A star knob clamps a sliding rail by pressing its M8 stud down on it. The reaction pulls the knob's nut up, off the thin bridge it sits on. This piece goes under the bridge and holds the nut down.

Datum: the stud's axis and the underside of the bridge's top, which is 3 mm stainless. The nut's two M3 × 12 screws come down 14 mm to each side; 5 mm of their length is left below the bridge. The bridge's side walls are 42 mm apart inside, with 3 mm bend radii. Rail carriages leave 22.6 mm free lengthwise. The rail's top is 13 mm below.

A hand gives the knob about 2 N m, so the pull is 2 / (0.2 × 0.008) = 1,250 N. Outdoors, 200 a year.

The two screws pull up with 625 N each. On the bridge's thin top alone that would work 7 mm from each side wall. A stiff plate carries it out to 3 mm from the walls instead, which more than halves the lever.

So the plate is 36 mm wide, the whole flat between the bend radii. Its edges press on the bridge 3 mm from the walls and only 4 mm outside the screws. Lengthwise it is 20 mm, which slips between the carriages with 1.3 mm to spare at each end.

It is 5 mm thick. That gives the M3 screws ten turns of thread, tapped in the plate so that no loose nuts are needed, and leaves 8 mm above the rail. Bending is about 625 N × 4 mm = 2.5 N m, or 55 MPa beside the stud's hole.

Stainless 304 matches the bridge, so the two do not corrode each other. The M3 screws must be stainless A2 as well: zinc-plated ones would rust first in the wet joint. They go in with anti-seize paste, since dry stainless threads can seize in stainless. The plate is laser cut, with a 9 mm hole for the stud.

The part in FreeCAD (millimetres):

```python
"""Knob backing. z = 0 is its underside; its top, at z = 5, lies against the underside of the bridge's top."""

import FreeCAD as App
import Part
from FreeCAD import Vector

SIDES = (-1, 1)  # right, left
CLEAR = {3: 3.4, 4: 4.5, 5: 5.5, 6: 6.6, 8: 9}
PLATE_T = 5
KNOB_NUT_SCREW_Y = 14
KNOB_BACKING = (20, 36)  # leads the knob's thrust into the bridge's walls


def holes(shape, d, places, z):
    return shape.cut([Part.makeCylinder(d / 2, z[1] - z[0], Vector(*p, z[0])) for p in places])


def both(x, y):
    return [(x, s * y) for s in SIDES]


width, length = KNOB_BACKING
plate = Part.makeBox(width, length, PLATE_T, Vector(-width / 2, -length / 2, 0))
corners = [e for e in plate.Edges if e.BoundBox.ZLength > PLATE_T / 2]
plate = plate.makeFillet(2, corners)
plate = holes(plate, CLEAR[8], [(0, 0)], (0, PLATE_T))
plate = holes(plate, 3, both(0, KNOB_NUT_SCREW_Y), (0, PLATE_T))

result = plate
Part.show(result)
```
